A fogger's tank is closed by a screw cap that also carries the tilting spray head. Heights are from the neck's top face, distances from its axis.

- Neck: 106 mm outside, 82 mm bore. Right-hand thread, lead 5, ridge 2 high, crest 1.3, flanks 15°, from -29.5 to -4.5 mm, starting 90° anticlockwise of the tank's valve seen from above.
- Seal: O-ring 88 x 4 on the neck's face, squeezed 15 to 25%.
- Pivot axis: at +45.5 mm. The head brings a 32 mm washer to 46.7 mm on both sides. An M8 lock screw (valve side, within 25° when tight) and an M6 pivot screw bear at 51 mm.
- Tilt stops: the head's ribs, at 47 to 51 mm, need flats 10 mm above the pivot.
- The head's foot, 80 mm wide and centred between the lugs, sweeps a 27 mm radius about the pivot.
- Room below +10 mm: 65 mm radius.
- Loads: 60 N hanging tank, 1.9 kN clamp, 4 N·m tilt.
- 10,000 a year.

PP resists the tank's contents and moulds cap and lugs in one piece. Two slides form the pivot holes, 8.4 and 6.4 mm.

The thread's 15° flanks would shear if stripped off a core, so the groove is cut on a lathe after moulding, clocked to the lugs. It ends in a turned relief. The bore is 106.8 mm, which leaves 1.6 mm of overlap with the neck's ridge.

Two rings under the roof land on the neck and set the O-ring's room to 3.2 mm, a squeeze of 20%. The inner ring is 88.8 mm across, so the O-ring is stretched over it and stays in the cap.

Each lug is a channel 42 mm wide. Its web is about 4.4 mm thick at the pivot and takes the clamp straight through; its side walls and two gussets stiffen it against the head. The flat top, 10 mm above the pivot, is the tilt stop. Sixteen ribs round the rim give a grip.

The part in FreeCAD (millimetres):

```python
"""Yoke cap. z runs up from the tank's floor, with the neck's top face at 160.5; the tank's valve lies towards +Y."""

from math import radians, tan

import FreeCAD as App
import Part
from FreeCAD import Vector

DRAFT = 0.6
NECK_R = 53
NECK_Z = 131
LEAD = 5
RIDGE = 2
FLANK = 15
THREAD_PLAY = 0.4
GROOVE_ROOT, GROOVE_Z = NECK_R + THREAD_PLAY + RIDGE, NECK_Z + LEAD + 0.4  # the yoke cap's thread
GROOVE_W, RELIEF = 2, (152.5, 160)  # its width at the root, and its run-out
NECK_TOP = 160.5
YOKE_R, YOKE_BOTTOM, YOKE_TOP, YOKE_RIBS = 58, 141, 166.5, 16
SEAL_R = 46
SEAL_CORD = 4
PIVOT_Z = 206
LUG_TOP, LUG_W, LUG_IN, LUG_OUT, LUG_WEB, GUSSET_X = 216, 42, 41.5, 51, 4.5, 12
PIVOT_HOLES = (8.4, 6.4)

ORIGIN, Z_AXIS = Vector(0, 0, 0), Vector(0, 0, 1)


def outline(*points):
    """A closed (r, z) outline in the XZ plane."""
    corners = [Vector(r, 0, z) for r, z in points]
    return Part.makePolygon(corners + corners[:1])


def turned(*points):
    """Revolves an (r, z) outline about z."""
    return Part.Face(outline(*points)).revolve(ORIGIN, Z_AXIS, 360)


def ridge(r, z, lead, turns, height, crest, flank):
    """A coarse right-hand thread that starts at (r, z) and stands out by height, or inward if that is negative."""
    sunk = 0.5 if height > 0 else -0.5
    half = crest / 2 + abs(height + sunk) * tan(radians(flank))
    helix = Part.makeHelix(lead, lead * turns, r)
    helix.translate(Vector(0, 0, z))
    profile = outline(
        (r - sunk, z - half),
        (r + height + 0.1 * (height < 0), z - crest / 2),
        (r + height, z + crest / 2),
        (r - sunk, z + half),
    )
    thread = Part.Wire(helix.Edges).makePipeShell([profile], True, True)
    thread.rotate(ORIGIN, Z_AXIS, 180)
    return thread


def tapered(x, y, x_top, y_top, height):
    """A block on the yoke's top face, given by its x and y ranges at the foot and at the top."""
    block = Part.makeWedge(
        x[0], 0, -y[1], -y_top[1], x_top[0],
        x[1], height, -y[0], -y_top[0], x_top[1],
    )
    block.rotate(ORIGIN, Vector(1, 0, 0), 90)
    block.translate(Vector(0, 0, YOKE_TOP))
    return block


def yoke_moulding():
    roof, web, bore = NECK_TOP + 0.8 * SEAL_CORD, LUG_OUT - LUG_WEB, NECK_R + THREAD_PLAY
    height = LUG_TOP - YOKE_TOP
    lean = height * tan(radians(DRAFT))

    # the lugs are channels
    corner_r = 1.2
    half, back, front = (LUG_W - 7) / 2, web - 10.4, web - 0.4
    corner_x, corner_y = half - corner_r, front - corner_r
    corner = Part.makeCone(
        corner_r, corner_r + lean, height, Vector(corner_x, corner_y, YOKE_TOP), Z_AXIS, 90
    )
    channel = tapered(
        (-half, half), (back, corner_y),
        (-half - lean, half + lean), (back, corner_y), height,
    ).multiFuse([
        tapered(
            (-corner_x, corner_x), (corner_y, front),
            (-corner_x, corner_x), (corner_y, front + lean), height,
        ),
        corner,
        corner.mirror(ORIGIN, Vector(1, 0, 0)),
    ])
    gussets = [
        tapered((x - 1.3, x + 1.3), (web - 13.5, web + 0.5), (x - 1, x + 1), (web - 1.5, web + 0.5), 24)
        for x in (-GUSSET_X, GUSSET_X)
    ]
    lug = tapered(
        (-LUG_W / 2, LUG_W / 2), (LUG_IN, LUG_OUT + 0.3),
        (-LUG_W / 2 + lean, LUG_W / 2 - lean), (LUG_IN + lean, LUG_OUT + 0.3 - lean), height,
    )
    lug = lug.cut(channel).multiFuse(gussets)

    yoke = turned(
        (0, roof), (bore - 0.1, roof), (bore + 0.15, YOKE_BOTTOM), (YOKE_R, YOKE_BOTTOM), (YOKE_R - 0.3, YOKE_TOP - 0.5),
        (YOKE_R - 0.8, YOKE_TOP), (0, YOKE_TOP),
    )
    circles = [edge for edge in yoke.Edges if isinstance(edge.Curve, Part.Circle)]
    yoke = yoke.makeFillet(1, [min(circles, key=lambda edge: edge.Curve.Radius)])
    for r in (SEAL_R - 2.6, SEAL_R + 4.2):  # walls of the O-ring groove: the ring is stretched over the inner one
        yoke = yoke.fuse(turned((r - 1, NECK_TOP), (r + 1, NECK_TOP), (r + 1.1, roof), (r - 1.1, roof)))

    rib = Part.makeCone(2.3, 2, YOKE_TOP - 3 - YOKE_BOTTOM, Vector(YOKE_R - 0.2, 0, YOKE_BOTTOM))
    ribs = [rib.rotated(ORIGIN, Z_AXIS, i * 360 / YOKE_RIBS) for i in range(YOKE_RIBS)]
    yoke = yoke.multiFuse(ribs + [lug, lug.rotated(ORIGIN, Z_AXIS, 180)]).removeSplitter()

    for side, d in zip((1, -1), PIVOT_HOLES):
        pivot = Part.makeCylinder(
            d / 2, YOKE_R - LUG_IN, Vector(0, side * LUG_IN, PIVOT_Z), Vector(0, side, 0)
        )
        yoke = yoke.cut(pivot)
    return yoke


relief = Part.makeCylinder(GROOVE_ROOT + 0.1, RELIEF[1] - RELIEF[0], Vector(0, 0, RELIEF[0]))

result = (
    yoke_moulding()
    .cut(ridge(NECK_R + THREAD_PLAY, GROOVE_Z, LEAD, 4, RIDGE, GROOVE_W, FLANK))
    .cut(relief)
)
Part.show(result)
```
